A folding quadcopter needs a cover over its electronics that also steadies and stops its four arms. Measured from the centre line and the ground (y aft, z up), 6.3 mm hinge tubes stand at (±24.5, -25) up to z 38.2 and at (±20, 29.5) up to z 14.2, with screw heads 1.4 mm higher. The arm roots sweep under z 35.4 in front, from 27.5° ahead of abeam through 118.5° backward, and under z 11.4 behind, from 23.5° aft of abeam through 109.5° forward. Each arm brings up to 27 N·mm of lift moment, plus knocks from 1 m falls. Six 1.7 x 6 screws come from below at (±11, -54), (±22, -40) and (±17, 41), their tips at z 38.8, 35.8 and 10.6. An 8 mm button with a 9.8 mm flange, its top face at z 42, rises at (0, 9). A separate nose band forms the front of the nose, back to y -62.9 in the middle and y -53.7 at the sides; its tabs lie under the cover's front screw bosses, up to z 35. The cover sits on the lower body's deck at z 28, which rises 0.215 mm per mm ahead of y -36, and behind y -10.5 on the belly's rim at z 6.5, or on its floor at z 4 beside the rear hinges. The battery bay, 25.5 mm wide, opens through the tail below z 28. Blade tips sweep a 53 mm radius about (±81.8, -58) from z 42 up. Yearly need: 200,000.

The cover is a large thin shell with many bosses, all facing down, so it is moulded in ABS with a straight pull and a 1.1 mm wall.

Each hinge tube enters a socket 6.5 mm wide at its mouth, with a lead-in so that the shell finds all four tubes as it is lowered. Ribs tie each socket to the wall beside it, because that is where an arm's side load arrives. The rear hinges stand outside the narrow waist, so a lug 18 mm above the ground covers each.

The slot walls follow the sweep of the arm roots and are the stops at both ends. Behind the shoulders the body narrows to about 18 mm each side of centre, which leaves room for the folded arms.

The nose keeps more than 4 mm from the blade tips. Screws bite in 1.35 mm pilots, open only from below, so the roof stays unbroken except for the 8.4 mm button hole. With pilots only as deep as the screws need, and the sockets' 1.2° draft, the shoulder and tail bosses would be solid for more than 5 mm, up to 3.9 mm thick under a 1.1 mm skin, and would leave sink marks in the roof and the lugs. So their cores run on to about 0.8 mm short of the outside. At 1.2° that alone would leave about 1.5 mm of plastic round each core, still thicker than the skin. So the screw bosses are drawn at 0.5° outside and 0.25° inside, which leaves 1.2 mm, and the skin is thinned from below to about 0.8 mm in a ring round the foot of each of these four. The thickest spot in the joint is then about 1.2 mm across. The pins that core them are slender, 1.35 mm across and up to 11.6 mm long, so they are inserts that can be changed.

The model, in CadQuery:

```python
"""Top shell. Faceted roof and skirt, with a lug over each rear hinge and a socket for every arm's pivot."""

import math
import cadquery as cq

PLATE = 1.1
DRAFT, ROUND_DRAFT = 0.6, 1.2  # degrees, on flat and on round walls
SMALL, LARGE = 1.4, 1.7  # tapping screws
PILOT = {SMALL: 1.1, LARGE: 1.35}
COLLAR = (5.5, 0.4)  # under the head of a hinge screw: across, thick
BOSS_DRAFT, CORE_DRAFT = 0.5, 0.25  # degrees, on the outside of the screw bosses and on their cores
THIN_D, THIN_T = 5.2, 0.8  # thinned skin round the feet of the shoulder and tail bosses: across, thick
FRONT = dict(x=24.5, y=-25, top=36.5, length=66, bearing=-27.5, travel=118.5, teeth=14, hand=-1)
REAR = dict(x=20, y=29.5, top=12.5, length=68.5, bearing=23.5, travel=-109.5, teeth=12, hand=1)
ARMS = {"front left": (FRONT, 1), "front right": (FRONT, -1), "rear left": (REAR, 1), "rear right": (REAR, -1)}
ROOF = [(-68, 38.1, 12.4, 14.9, 40.6, 0.1), (-57, 40.1, 12.7, 15, 42.1, 0.12), (-46, 41.7, 13.1, 15.1, 43.3, 0.14), (-35, 43, 13.5, 15.2, 44.3, 0.16),
        (-24, 43.8, 13.8, 15.2, 44.9, 0.19), (-13, 44.2, 14, 15.2, 45.1, 0.4), (-2, 44.2, 14.1, 15.1, 44.9, 0.8), (9, 43.8, 14, 14.9, 44.4, 1.05),
        (20, 43, 13.8, 14.6, 43.5, 1.25), (31, 41.7, 13.4, 14.2, 42.1, 1.4), (46, 38.9, 12.8, 13.5, 39.2, 1.5)]
NOSE_Y, WAIST_Y, TAIL_Y = -64.3, -10.5, 44
DECK_Z, CROWN_Z, SKIRT_Z, BELLY_Z = 28, 46, 6.5, 2.9  # top of the deck, above the roof, rim of the skirt, underside
PLAN = [(13.6, NOSE_Y, 14.2, NOSE_Y + 0.3, 0), (26, -54, 23.7, -55.4, 1.5), (28.8, -37, 26.2, -37.5, 30), (30.8, -22.5, 27.6, -21.6, 2),
        (18.2, -11, 18, -11, 7), (17.9, 20, 17.7, 20, 60), (14.6, TAIL_Y, 14.4, TAIL_Y - 0.2, 1.5)]
TAIL_BEVEL = [(35, 44), (45, 34)]  # y, z
EDGE_R, TAIL_R = 0.7, 1
CHIN_Y, CHIN_SLOPE = -36, 0.215  # the underside rises from here to the nose
LUG = [(11, 19.8), (25.9, 23.6, 4), (26.2, 33, 10), (21.8, 41.8, 10), (17, 47, 1.5), (11, 47)]
LUG_TOP = 18
BAND_T, TAB_T = 1.6, 1.2  # nose band, measured along y; its tabs
BUTTON_Y = 9
BUTTON_D = 8
BUTTON_STOP_Z = 42.3
NOSE_SCREW = (11, -54, 32.8)
SHOULDER_SCREW = (22, -40, 29.8)
TAIL_SCREW = (17, 41, 4.6)
BAY_HALF = 11.55
ARM_HALF = 4.85
CRANK = 2.8
STEP_IN = -51.5
NECK_OUT = -62
NECK_IN = -57
EYE_R = 5.8
SLOT_TOP, SLOT_BOTTOM = -1.1, -8.5
PIVOT_D = 6.3
PIVOT_TOP = 1.7
HINGE_PLAY = 0.2


def tan(degrees):
    return math.tan(math.radians(degrees))


def polar(r, degrees, about=(0, 0)):
    return (about[0] + r * math.cos(math.radians(degrees)), about[1] + r * math.sin(math.radians(degrees)))


def both_sides(half):
    """A symmetric outline from its +x half, listed from nose to tail."""
    return [*half, *[(-p[0], *p[1:]) for p in half[::-1]]]


def on_side(points, side):
    return [(side * p[0], *p[1:]) for p in points]


def pair(x, y, *_):
    return [(x, y), (-x, y)]


def oblong(x0, x1, y0, y1, r=0):
    return [(x0, y0, r), (x1, y0, r), (x1, y1, r), (x0, y1, r)]


def outline(corners, inset=0.0, plane="XY", z=0.0):
    """A closed wire through corners (x, y) or (x, y, radius), drawn inward by inset, at height z over the plane."""
    if sum(a[0] * b[1] - b[0] * a[1] for a, b in zip(corners, [*corners[1:], corners[0]])) < 0:
        corners = corners[::-1]
    spots, bends = [cq.Vector(c[0], c[1]) for c in corners], []
    for k, here in enumerate(spots):
        come, go = (here - spots[k - 1]).normalized(), (spots[(k + 1) % len(spots)] - here).normalized()
        turn = math.atan2(come.cross(go).z, come.dot(go))
        left = cq.Vector(-come.y - go.y, come.x + go.x).normalized()
        here = here + left * (inset / math.cos(turn / 2))
        if len(corners[k]) > 2 and corners[k][2]:
            r = max(corners[k][2] - math.copysign(1, turn) * inset, 0.2)
            run = r * math.tan(abs(turn) / 2)
            bends.append([here - come * run, here + left * math.copysign(r / math.cos(turn / 2) - r, turn), here + go * run])
        else:
            bends.append([here])
    wire = cq.Workplane(plane).workplane(offset=z).moveTo(bends[0][0].x, bends[0][0].y)
    for k, bend in enumerate(bends):
        if k:
            wire = wire.lineTo(bend[0].x, bend[0].y)
        if len(bend) > 1:
            wire = wire.threePointArc((bend[1].x, bend[1].y), (bend[2].x, bend[2].y))
    return wire.close()


def block(corners, z0, z1, draft=0.0, inset=0.0, plane="XY"):
    """An outline drawn from z0 to z1, narrowing by draft on the way."""
    start = outline(corners, inset, plane, z0)
    if draft:
        end = outline(corners, inset + abs(z1 - z0) * tan(draft), plane, z1)
        return cq.Workplane(obj=cq.Solid.makeLoft([start.val(), end.val()], True))
    return start.extrude(z1 - z0)


def across(profile, x0=-60, x1=60):
    """A side profile (y, z) drawn along x."""
    return block(profile, x0, x1, plane="YZ")


def at_places(places, z, solid):
    """Copies of a solid, standing on height z."""
    return cq.Workplane("XY", origin=(0, 0, z)).pushPoints(places).eachpoint(lambda spot: solid.moved(spot), True).combine()


def boss(places, d, z0, z1, draft=ROUND_DRAFT):
    """Round bosses of diameter d at z0, narrowing by draft up to z1."""
    high = z1 - z0
    if draft and high > 3:
        return at_places(places, z0, cq.Solid.makeCone(d / 2, d / 2 - high * tan(draft), high))
    return at_places(places, z0, cq.Solid.makeCylinder(d / 2, high))


def bore(body, places, d, z0, z1, draft=0.0):
    """Cuts holes of diameter d at their mouth z0."""
    return body.cut(boss(places, d, z0, z1, draft))


def lead_in(body, places, d, z, size=0.3):
    """Cuts a chamfer at the mouth z of holes that run upward."""
    return body.cut(at_places(places, z, cq.Solid.makeCone(d / 2 + size, d / 2 - 0.1, size + 0.1)))


AFT = cq.Plane(origin=(0, 0, 0), xDir=(-1, 0, 0), normal=(0, 1, 0))  # sketches (-x, z), drawn along +y


def crank_corners(length, r):
    """The crank's outer and inner corner, and where its facets meet a circle r about the hinge."""
    hinge, out = (-length, -CRANK), []
    for corner, way in (((NECK_OUT, ARM_HALF), 1), ((NECK_IN, -ARM_HALF), -1)):
        dx, dy = corner[0] - hinge[0], corner[1] - hinge[1]
        out += [corner, polar(r, math.degrees(math.atan2(dy, dx) + way * math.acos(r / math.hypot(dx, dy))), hinge)]
    return out


def arm_slot(name):
    """The room that an arm's root sweeps in the body; its two jambs are the arm's stops."""
    arm, side = ARMS[name]
    out, out_eye, inner, inner_eye = crank_corners(arm["length"], EYE_R + 0.3)

    def swung(p, angle):
        x, y = p[0] + arm["length"], arm["hand"] * (p[1] + CRANK)
        r, a = math.hypot(x, y), math.degrees(math.atan2(y, x)) + arm["bearing"] + angle
        return polar(r, a, (arm["x"], arm["y"]))

    far = STEP_IN + 4
    corners = [swung(p, 0) for p in (out_eye, out, (far, ARM_HALF))] + [swung((far + 10, 0), arm["travel"] / 2)]
    corners += [swung(p, arm["travel"]) for p in ((far, -ARM_HALF), inner, inner_eye)]
    low, high = arm["top"] + SLOT_BOTTOM, arm["top"] + SLOT_TOP
    slot = block(on_side(corners, side), low, high, draft=DRAFT, inset=0.02)
    return slot.union(boss([(side * arm["x"], arm["y"])], 2 * EYE_R + 0.9, low, high))


def chin(y):
    """Height of the underside of the nose and shoulders."""
    return DECK_Z - PLATE + max(CHIN_Y - y, 0) * CHIN_SLOPE


def below_chin(lift, back):
    """Side profile of all that lies under the chin, raised by lift, as far aft as back."""
    return [(-90, -20), (back, -20), (back, chin(0) + lift), (CHIN_Y, chin(0) + lift), (-90, chin(-90) + lift)]


def plan(z):
    f = (z - DECK_Z) / (CROWN_Z - DECK_Z)
    return [(x0 + (x1 - x0) * f, y0 + (y1 - y0) * f, r) for x0, y0, x1, y1, r in PLAN]


def band_region():
    """Plan of the slice of the nose that is the band."""
    (x0, y0, _), (x1, y1, _) = plan(37)[:2]
    return both_sides([(40, -80), (40, y1 + BAND_T - 0.6), (x1 - 0.6, y1 + BAND_T - 0.6), (x0 - 0.3, y0 + BAND_T - 0.3)])


def hull(wall=0.0):
    """The faceted body as one solid, or what lies wall inside it."""
    sections = []
    for y, panel, half, x, ridge, slope in ROOF:
        edge = x + wall * ((ridge - panel) / 8 - slope / (1 + math.hypot(1, slope)))
        right = [(34, -10), (34, ridge - wall * math.hypot(1, slope) - slope * (34 - x)), (edge, ridge - wall * 1.1),
                 (half + wall * (ridge - panel) / 6, panel - wall)]
        sections.append(outline(both_sides(right), plane=AFT, z=y).val())
    body = cq.Workplane(obj=cq.Solid.makeLoft(sections))
    low = -wall
    walls = [outline(both_sides(plan(z)), wall, z=z).val() for z in (low, CROWN_Z + 1)]
    body = body.intersect(cq.Workplane(obj=cq.Solid.makeLoft(walls, True)))
    (y0, z0), (y1, z1) = TAIL_BEVEL
    return body.cut(block([(y0 - 10, z0 + 10), (y1 + 10, z1 - 10), (y1 + 10, z0 + 10)], -40, 40, inset=-wall, plane="YZ"))


def skin():
    """The hull with its top edges and the crease over its tail rounded."""
    body = hull()
    bevel = max(body.faces().vals(), key=lambda f: f.normalAt().y + f.normalAt().z)
    crease = sorted(bevel.Edges(), key=lambda e: e.Center().z)[-5:]
    body = body.newObject(crease).fillet(TAIL_R)
    sides = [f for f in body.faces().vals() if abs(f.normalAt().z) < 0.3]
    rim = [e for f in sides for e in f.Edges() if e.BoundingBox().zmin > 30]
    return body.newObject(rim).fillet(EDGE_R)


def lug_room(side):
    return on_side([(9, 19.3), *LUG[1:-1], (BAY_HALF + 1.6, LUG[-1][1]), (BAY_HALF + 1.6, TAIL_Y), (9, TAIL_Y)], side)


def under_shell():
    """All that lies below the top shell's rim: the chin, the belly, the arm slots and the mouth of the bay."""
    under = across(below_chin(PLATE, WAIST_Y))
    under = under.union(block(oblong(-60, 60, -90, 90), -20, BELLY_Z + PLATE))
    tray = block(oblong(-60, 60, -90, 90), 0, SKIRT_Z)
    for side in (1, -1):
        tray = tray.cut(block(on_side(LUG, side), 0, SKIRT_Z, inset=-0.1))
    under = under.union(tray)
    under = under.union(block(oblong(-BAY_HALF - 1.3, BAY_HALF + 1.3, 15, 90), 0, DECK_Z, draft=DRAFT, inset=-0.3))
    for name in ARMS:
        under = under.union(arm_slot(name))
    for side in (1, -1):  # ends the skirt square ahead of each rear slot
        under = under.union(block(on_side(oblong(14, 19.5, 20.2, 25), side), 0, REAR["top"] + SLOT_TOP, draft=DRAFT))
    return under


def hinges(arm):
    return pair(arm["x"], arm["y"])


# ribs and bosses
inside = boss([(0, BUTTON_Y)], BUTTON_D + 2.4, BUTTON_STOP_Z, CROWN_Z, -ROUND_DRAFT)
for arm, roof in ((FRONT, CROWN_Z), (REAR, LUG_TOP - 0.5)):
    mouth = arm["top"] + SLOT_TOP
    inside = inside.union(boss(hinges(arm), PIVOT_D + 2.6, mouth, roof, -ROUND_DRAFT))
    for side in (1, -1):  # each socket is tied to the wall beside it
        tie = oblong(arm["x"] + 3.3, arm["x"] + 7, arm["y"] - 2.8, arm["y"] + 2.8)
        inside = inside.union(block(on_side(tie, side), mouth, roof, draft=-DRAFT))
        if arm is FRONT:  # and to the back of the shoulder
            tie = oblong(arm["x"] + 0.5, arm["x"] + 6, arm["y"] + 2, arm["y"] + 7)
            inside = inside.union(block(on_side(tie, side), mouth, roof, draft=-DRAFT))
    inside = bore(inside, hinges(arm), PIVOT_D + HINGE_PLAY, mouth, roof, ROUND_DRAFT)
for screw, start, roof in ((NOSE_SCREW, NOSE_SCREW[2] + 1 + TAB_T, CROWN_Z), (SHOULDER_SCREW, SHOULDER_SCREW[2] + 1, CROWN_Z),
                           (TAIL_SCREW, TAIL_SCREW[2] + 1, LUG_TOP - 0.5)):
    inside = inside.union(boss(pair(*screw), 2 * LARGE, start, roof, -BOSS_DRAFT))
    inside = bore(inside, pair(*screw), PILOT[LARGE], start, roof, CORE_DRAFT)  # on to the skin, so that no solid boss leaves a sink mark

# takes the skin down to THIN_T round the tall bosses and over their cores
thinned = boss(pair(*SHOULDER_SCREW), THIN_D, CROWN_Z - 6, CROWN_Z).intersect(hull(THIN_T))
thinned = thinned.union(boss(pair(*TAIL_SCREW), THIN_D, LUG_TOP - 4, LUG_TOP - THIN_T))

room = hull(PLATE)
for side in (1, -1):
    room = room.union(block(lug_room(side), -1, LUG_TOP - PLATE, draft=DRAFT, inset=PLATE))
room = room.union(thinned).cut(inside)

shell = skin()
for side in (1, -1):
    lug = block(on_side(LUG, side), 0, LUG_TOP, draft=DRAFT, inset=-0.05)
    shell = shell.union(lug.edges(">Z").fillet(EDGE_R))
shell = shell.cut(room).cut(under_shell()).cut(block(band_region(), 0, 60))
for arm in (FRONT, REAR):
    shell = bore(shell, hinges(arm), PIVOT_D + HINGE_PLAY, arm["top"] + SLOT_TOP, arm["top"] + PIVOT_TOP + COLLAR[1], ROUND_DRAFT)
    shell = lead_in(shell, hinges(arm), PIVOT_D + HINGE_PLAY, arm["top"] + SLOT_TOP, 0.5)
shell = bore(shell, pair(*TAIL_SCREW), 2 * LARGE + 2, 0, TAIL_SCREW[2] + 1)
for screw, start in ((NOSE_SCREW, 1 + TAB_T), (SHOULDER_SCREW, 1), (TAIL_SCREW, 1)):
    shell = lead_in(shell, pair(*screw), PILOT[LARGE], screw[2] + start, 0.2)
shell = bore(shell, [(0, BUTTON_Y)], BUTTON_D + 0.4, BUTTON_STOP_Z, CROWN_Z)
shell = lead_in(shell, [(0, BUTTON_Y)], BUTTON_D + 0.4, BUTTON_STOP_Z)

result = shell
```
